Three pinion shafts leave a robot's forearm through ball bearings, each pushed into its seat from the wrist end. This part holds the bearing's outer ring there.

From the shaft's axis, x pointing outward to the flange's rim:
- Bearing: 42 mm outside, its face 3 mm below the joint face. Only screw heads may stand above the joint face, by 5 mm.
- M5 threads, level with the bearing's face, at (-4, ±27.5).
- The shaft is 25 mm thick here. It is already in place, with a 38 mm gear on its end. One of the three also carries a 42 mm bearing behind the gear, and leaves 18 mm of free shaft above the joint face.
- Keep clear: M6 joint screws at (13.5, ±34.6), the rim at x = 28 and a collar seat at x = -28.
- Spur gears, so end load stays under 200 N. Grease all round.
- 1,200 a year.

The keeper has to go on after the shaft, past a gear or a bearing. That gives two sizes. The bore is 38.5 mm, so it passes over the 38 mm gear and still covers 1.75 mm of the bearing's ring. For the shaft with the second bearing, one side is open: a 26 mm mouth lets the keeper slide in sideways over the 25 mm shaft.

The mouth faces the rim, so the plate can end at x = 15. The lip still holds the ring over about 275°. Two slanting edges keep it clear of the joint screws, and it ends 3 mm short of the collar seat.

It is laser-cut from 2.5 mm structural steel. A 3 mm sheet would fill the depth up to the joint face and leave no room for its tolerance: a plate 0.2 mm over size would stand 0.2 mm above the joint face and hold the joint open. The 2.5 mm plate stays 0.3 mm below the face even when 0.2 mm over. Two M5 screws share 200 N, about 100 N each, so strength decides nothing. Tumbling takes off burrs that could get into the bearing, and oil is enough against rust in grease.

The part in build123d (millimetres):

```python
"""Bearing keeper."""

from functools import cache
from build123d import *

CLEARANCE = {3: 3.4, 4: 4.5, 5: 5.5, 6: 6.6, 8: 9, 10: 11, 12: 13.5, 20: 22}


def grid(us, vs):
    return [(u, v) for u in us for v in vs]


KEEPER_T, KEEPER_BORE, KEEPER_MOUTH, KEEPER_SCREWS = 2.5, 38.5, 26, grid([-4], (-27.5, 27.5))  # it holds a 6004's outer ring in the forearm, 3 below the joint face, and is open outward
KEEPER = [(15, -19, 4), (15, 19, 4), (-4, 38, 7), (-25, 14, 10), (-25, -14, 10), (-4, -38, 7)]
CENTRE = [(0, 0)]


def discs(d, spots=CENTRE, bore=0):
    with BuildSketch() as sketch:
        with Locations(*spots):
            Circle(d / 2)
            if bore:
                Circle(bore / 2, mode=Mode.SUBTRACT)
    return sketch.sketch


def outline(corners):
    """A polygon whose corners (u, v, radius) are rounded."""
    with BuildSketch() as sketch:
        Polygon(*[c[:2] for c in corners], align=None)
        for u, v, radius in corners:
            fillet(sketch.vertices().sort_by_distance((u, v, 0))[0], radius)
    return sketch.sketch


@cache
def make_bearing_keeper():
    with BuildPart() as part:
        with BuildSketch():
            add(outline(KEEPER))
            Circle(KEEPER_BORE / 2, mode=Mode.SUBTRACT)
            Rectangle(KEEPER_BORE, KEEPER_MOUTH, align=(Align.MIN, Align.CENTER), mode=Mode.SUBTRACT)
            add(discs(CLEARANCE[5], KEEPER_SCREWS), mode=Mode.SUBTRACT)
        extrude(amount=KEEPER_T)
    return part.part


result = make_bearing_keeper()
```
